Each of a robot's two track units has a right-angle drive at its front. This housing holds the gears and is also the unit's front structural block. Two a year.

Datum: where the axle (x) crosses the pinion shaft (y, towards the motor).
- Bevel gear on the axle, 30.9 mm across, put in from the side. The axle's bearings sit in two caps with 34 mm spigots, four M3 on a 40.5 mm circle, seated at x ±13.5.
- Pinion shaft: two 19 × 6 bearings, at y 25.1 to 31.1 and 49 to 55. A retainer closes them with M3 at x ±14.
- Sprockets of 34 mm radius turn on the axle, inner faces at x ±16.1.
- Side plates at x ±19, behind the sprockets, with M4 screws and 3 mm dowels.
- Chain guides above and below: their nearest faces lie at z ±25.5 from y 5.5, and at z ±17.5 from y 37.5.
- Roll shaft at y −26: 10 mm pilot, four M3 and a 3 mm dowel on a 19 mm circle. It brings up to 4.3 N m.
- Dust outside, grease inside.

Bearings on two crossing axes and the mounting faces around them have to agree, so I mill the housing from one block of 6061-T6.

The sprockets decide its width. Between them the body is 27 mm wide, which leaves 2.6 mm on each side. It widens to 38 mm for the side plates only from y 35.5, 1.5 mm behind the sprockets' rims. Its height, 50 mm round the gear and 34 mm between the plates, stays 0.5 mm clear of each chain guide.

One 34 mm bore runs right through, so the gear enters from either side and both caps centre in the same cut. A single 19 mm bore from the rear takes both pinion bearings, which keeps them in line; it ends at a shoulder with a 17.2 mm passage.

At the front, 6.7 mm of wall remains between the bore and the roll shaft's pilot hole. Towards the screws the bore curves away and leaves over 10 mm, enough for 8 mm of M3 thread. The core holes are drilled 12 mm deep and open into the bore, so these screws are set in thread locker, which also keeps the grease in. The dowel can take the whole roll torque: 4300 / 9.5 = 450 N. Two M4 threads and two dowel holes on each side lie crosswise.

CAD program (build123d, mm):

```python
"""Gear box."""

from math import cos, radians, sin
from build123d import *

LEAD_IN = 0.4
EDGE = 0.3
DOWEL_FIT = 0.02
PITCH = {2.5: 0.45, 3: 0.5, 4: 0.7, 5: 0.8}  # ISO metric coarse threads
THREAD_DEPTH = {3: 8, 4: 9}  # in the blocks
DOWEL_D, DOWEL_L, DOWEL_DEPTH = 3, 10, 6  # ISO 2338
B626 = (6, 19, 6, 10.2)
PINION_BACK = 25
FRAME_X, FRAME_Z = 19, 17
NOSE = 26
BOX_X, BOX_BORE, BOX_TAIL, BOX_END = 13.5, 34, 35.5, 55
BOX_OUTLINE = [(-NOSE, 14), (-15, 25), (15, 25), (23, FRAME_Z), (BOX_END, FRAME_Z)]
BLOCK_FILLET, PINION_PASS_D = 7, 17.2
CAP_CIRCLE = 40.5
RETAINER_X = 14
BOX_SCREWS, BOX_DOWELS = [(40.5, 11), (50, -11)], [(40.5, -11), (50, 11)]
SLIDER_L = 22
TENSION_TRAVEL = 3
NOSE_WALL = NOSE - SLIDER_L / 2 - TENSION_TRAVEL
FLANGE_T = 3
FLANGE_CIRCLE = 19
PILOT_D = 10
PILOT_DEPTH = 2.3
X, Y, Z = Vector(1, 0, 0), Vector(0, 1, 0), Vector(0, 0, 1)
BELOW = (Align.CENTER, Align.CENTER, Align.MAX)
SIDES = (1, -1)


def at(origin, z=Z, x=None):
    """A place whose z axis points along z."""
    return Location(Plane(origin, x_dir=x, z_dir=z))


def polar(r, angle):
    return r * cos(radians(angle)), r * sin(radians(angle))


def circle_of(diameter, start=45):
    """Four points on a bolt circle."""
    return [polar(diameter / 2, start + 90 * k) for k in range(4)]


def hole(places, d, depth, lead_in=0):
    """A hole into the face at each place."""
    with Locations(*places):
        Cylinder(d / 2, depth, align=BELOW, mode=Mode.SUBTRACT)
        if lead_in:
            Cone(d / 2, d / 2 + lead_in, lead_in, align=BELOW, mode=Mode.SUBTRACT)


def tapped(places, d, depth, drilled=None):
    """A thread, and its core hole, which goes three pitches deeper unless it is drilled through."""
    hole(places, d, depth)
    hole(places, d - PITCH[d], drilled or depth + 3 * PITCH[d])


def reamed(places, d, depth):
    """A blind dowel hole with room for the reamer's chips."""
    hole(places, d - DOWEL_FIT, depth, EDGE)
    hole(places, d - 0.2, depth + 1.5)


def rounded(corners):
    """A sketch with straight sides between corners (x, y, radius)."""
    with BuildSketch() as shape:
        Polygon(*[c[:2] for c in corners], align=None)
        for x, y, radius in corners:
            if radius:
                fillet(shape.vertices().sort_by_distance((x, y, 0))[0], radius)
    return shape.sketch


def block_outline(half):
    """A block's side view from its upper half, with a fillet where the neck begins."""
    corners = [(y, z, BLOCK_FILLET * (k == len(half) - 2)) for k, (y, z) in enumerate(half)]
    corners += [(y, -z, r) for y, z, r in reversed(corners)]
    return rounded(corners if half[0][0] > 0 else corners[::-1])


def flange_seat(side):
    """Pilot, dowel hole and four threads for a roll shaft."""
    face = lambda x, z: at((x, side * NOSE, z), Y * side)
    hole([face(0, 0)], PILOT_D, PILOT_DEPTH, LEAD_IN)
    tapped([face(x, z) for x, z in circle_of(FLANGE_CIRCLE)], 3, THREAD_DEPTH[3], NOSE_WALL)
    reamed([face(0, -FLANGE_CIRCLE / 2)], DOWEL_D, DOWEL_L - FLANGE_T)


def plate_seats(screws, dowels):
    """Threads and dowel holes for both side plates."""
    tapped([at((side * FRAME_X, y, z), X * side) for side in SIDES for y, z in screws], 4, THREAD_DEPTH[4])
    reamed([at((side * FRAME_X, y, z), X * side) for side in SIDES for y, z in dowels], DOWEL_D, DOWEL_DEPTH)


outline = block_outline(BOX_OUTLINE)
with BuildPart() as part:
    extrude(Plane.YZ * outline, BOX_X, both=True)
    with Locations((0, BOX_TAIL, 0)):
        Box(2 * FRAME_X, BOX_END - BOX_TAIL, 2 * FRAME_Z, align=(Align.CENTER, Align.MIN, Align.CENTER))
    hole([at((side * BOX_X, 0, 0), X * side) for side in SIDES], BOX_BORE, BOX_X, LEAD_IN)
    tapped([at((side * BOX_X, y, z), X * side) for side in SIDES for y, z in circle_of(CAP_CIRCLE)], 3, THREAD_DEPTH[3])
    hole([at((0, BOX_END, 0), Y)], B626[1], BOX_END - PINION_BACK, LEAD_IN)
    hole([at((0, BOX_END, 0), Y)], PINION_PASS_D, BOX_END)
    tapped([at((side * RETAINER_X, BOX_END, 0), Y) for side in SIDES], 3, THREAD_DEPTH[3])
    flange_seat(-1)
    plate_seats(BOX_SCREWS, BOX_DOWELS)

result = part.part
```
